A small DC motor drives a throttle through this first gear.

- Spindle: plain, hardened, 3 mm; it stands 13.5 mm out of the motor's nose.
- Mating wheel: 52 teeth, module 0.8, shift −0.3, 5 mm wide, on a centre distance of 25.6 mm. It lies 1.5 to 6.5 mm below the spindle's end.
- Torque: 0.15 N m at stall, reversing all the time as the controller corrects the angle.
- It must not slip or creep along the spindle between −40 and 140 °C.
- The wheel is glass-filled plastic, greased once for life.
- 300,000 a year.

Centre distance and wheel leave 12 teeth at module 0.8. Unshifted, a 12-tooth gear is undercut at the root; the +0.3 shift that matches the wheel just prevents it.

The outline is the same from end to end, so the part can be pressed and sintered in steel with its teeth finished. Steel also stands the 0.15 / 0.0048 = 31 N on teeth that come round 4.3 times as often as the wheel's.

It is 8 mm long, so it overlaps the 5 mm wheel by 1.5 mm at each end, and the extra length adds grip on the spindle. A key or flat would need a special spindle. I use a press fit: the bore is sized to 2.98 mm, 0.02 mm tight. Even at the loose end of the tolerances it should hold about three times the stall torque, an estimate to be tested. About 2.5 mm of metal remains between bore and tooth root.

The part in FreeCAD (millimetres):

```python
"""Pinion."""

from math import acos, cos, hypot, pi, radians, sin, tan

import FreeCAD as App
import Part
from FreeCAD import Vector

PINION = (0.8, 12, 0.3)
BACKLASH = 0.2
PINION_H = 8
PINION_FIT = 0.02
SPINDLE_D = 3


def slope(angle):
    return tan(radians(angle))


def polar(r, angle):
    return Vector(r * cos(angle), r * sin(angle), 0)


def gear(module, teeth, shift, height):
    """An involute spur gear with a tooth on +x."""
    pitch = module * teeth / 2
    base, root, tip = pitch * cos(radians(20)), pitch + module * (shift - 1.25), pitch + module * (shift + 1)
    involute = lambda r: tan(acos(base / r)) - acos(base / r)
    half = (module * (pi / 2 + 2 * shift * slope(20)) - BACKLASH / 2) / (2 * pitch) + involute(pitch)
    foot = max(base, root + 0.35 * module)
    middle = (foot + tip) / 2
    # half the tooth's angle at the foot, the middle and the tip of the flank
    at_foot, at_middle, at_tip = [half - involute(r) for r in (foot, middle, tip)]

    outline = []
    for n in range(teeth):
        a = 2 * pi * n / teeth
        following = a + 2 * pi / teeth
        outline += [
            Part.LineSegment(polar(root, a - at_foot), polar(foot, a - at_foot)),
            Part.Arc(polar(foot, a - at_foot), polar(middle, a - at_middle), polar(tip, a - at_tip)),
            Part.LineSegment(polar(tip, a - at_tip), polar(tip, a + at_tip)),
            Part.Arc(polar(tip, a + at_tip), polar(middle, a + at_middle), polar(foot, a + at_foot)),
            Part.LineSegment(polar(foot, a + at_foot), polar(root, a + at_foot)),
            Part.Arc(polar(root, a + at_foot), polar(root, a + pi / teeth), polar(root, following - at_foot)),
        ]
    wire = Part.Wire([curve.toShape() for curve in outline])
    blank = Part.Face(wire).extrude(Vector(0, 0, height))
    corners = [
        e
        for e in blank.Edges
        if e.BoundBox.ZLength > height / 2 and hypot(e.CenterOfMass.x, e.CenterOfMass.y) < root + 0.01
    ]
    return blank.makeFillet(0.25 * module, corners)


pinion = gear(*PINION, PINION_H).cut(Part.makeCylinder((SPINDLE_D - PINION_FIT) / 2, PINION_H))

result = pinion
Part.show(result)
```
